- Sets a swinging gripper arm off the gripper's frame, so that a finger plate can pass between them.
- Datum: the frame's outer face.
- The finger plate is cut from 4.76 mm aluminium stock and moves in the layer next to the frame.
- The arm turns on a bronze bush, 7.94 mm outside and 5.2 mm in bore, with 0.2 mm chamfers; its inner end bears on this part. The bush is 0.24 mm longer than the arm is thick.
- One M5 × 25 screw clamps bush, spacer and the frame's 3.2 mm wall.
- Load: about 620 N across the pivot.
- Rain and grit; 80 a year.

Thickness is the size that counts, and it should follow the finger plate's. I cut the spacer from the same 4.76 mm stock. In the middle of its play the arm then runs 0.12 mm off the finger plate, and at worst it just touches.

The bush's end is a narrow ring of about 20 mm². With 3 kN of screw clamp it presses with 150 MPa, which 6061 bears. A disc of 22 mm spreads that clamp over the frame's thin wall and gives the arm a broad face to run against if it is pushed inward.

The 620 N acts about 7 mm off the frame and tips the joint with 4.5 N m. Clamped over an 11 mm radius, 3 kN resists 33 N m.

The hole is 5.5 mm, clear for the screw. Laser cutting gives the whole shape, and tumbling removes the burr that would tilt the bush.

The part in CadQuery (millimetres):

```python
"""Idler spacer."""

import cadquery as cq

T5 = 4.76
CLEARANCE = {3: 3.4, 4: 4.5, 5: 5.5, 6: 6.6, 8: 9}

result = cq.Workplane("XY").circle(22 / 2).circle(CLEARANCE[5] / 2).extrude(T5)
```
